In each rotor drive of a small drone, this part sits on the motor's shaft and turns a larger wheel. Heights are from the motor's face.
- The shaft is 1.00 mm across and ends at 6 mm. A boss on the motor reaches 0.5 mm.
- The wheel has 63 teeth, module 0.3, pressure angle 20°, profile shift -0.3. Its teeth lie between 2.1 and 4.3 mm, and it can float 0.5 mm along its axis.
- The centres are 11.13 mm apart.
- Reduction between 5.5 and 6.
- Up to 2.2 mN m at 41,000 rpm, in light grease.
- It must never slip on the shaft.
- 400,000 a year.

Only 11 teeth give a reduction in the range asked: 63/11 = 5.73. So few teeth would be undercut at the root. A profile shift of +0.3 removes most of that, and it balances the wheel's -0.3, so the centre distance stays standard but for 0.03 mm of play.

The tooth force is small, 2.2 / 1.65 = 1.3 N. The bore decides more. It is 0.99 mm for a press fit on the 1.00 mm shaft, and it leaves nearly 0.9 mm of metal under the teeth. Brass C360 cuts freely, so the blank is turned and drilled from bar, the bore reamed, and the teeth hobbed.

The part is 3.5 mm wide against 2.2 mm for the wheel. Set from 1.5 to 5.0 mm, it covers the wheel's teeth wherever that floats. The ends are plain, with no hub.

The part in FreeCAD (millimetres):

```python
"""Pinion. z = 0 is its end nearer the motor, 1.5 mm from the motor's face."""

import math
import FreeCAD as App
import Part
from FreeCAD import Vector

MODULE = 0.3
PINION_TEETH = 11
SHIFT = 0.3
BACKLASH = 0.04
MOTOR_SHAFT = 1
PINION_WIDE = 3.5
PINION_BORE = MOTOR_SHAFT - 0.01


def tan(degrees):
    return math.tan(math.radians(degrees))


def polar(radius, degrees):
    return Vector(radius * math.cos(math.radians(degrees)), radius * math.sin(math.radians(degrees)), 0)


def spur(teeth, shift):
    """The outline of an involute wheel, with a tooth on +x."""
    pitch = MODULE * teeth / 2
    base, tip, root = pitch * math.cos(math.radians(20)), pitch + MODULE * (1 + shift), pitch - MODULE * (1.25 - shift)
    involute = lambda r: math.sqrt(max(r * r / base / base - 1, 0)) - math.acos(min(base / r, 1))
    half = lambda r: math.degrees((MODULE * (math.pi / 2 + 2 * shift * tan(20)) - BACKLASH) / (2 * pitch) + involute(pitch) - involute(r))
    start = max(base, root)
    radii, edges = (start, (start + tip) / 2, tip), []
    for k in range(teeth):
        middle, step = 360 * k / teeth, 360 / teeth
        rising, falling = ([polar(r, middle + side * half(r)) for r in radii] for side in (-1, 1))
        edges += [Part.Arc(*rising).toShape(), Part.LineSegment(rising[-1], falling[-1]).toShape(), Part.Arc(*falling[::-1]).toShape()]
        gap = [falling[0], polar(root, middle + half(root)), polar(root, middle + step - half(root)), polar(start, middle + step - half(start))]
        edges += [Part.LineSegment(a, b).toShape() for a, b in zip(gap, gap[1:]) if a.distanceToPoint(b) > 1e-6]
    return Part.Face(Part.Wire(edges))


pinion = spur(PINION_TEETH, SHIFT).extrude(Vector(0, 0, PINION_WIDE))
pinion = pinion.cut(Part.makeCylinder(PINION_BORE / 2, PINION_WIDE + 2, Vector(0, 0, -1)))

result = pinion
Part.show(result)
```
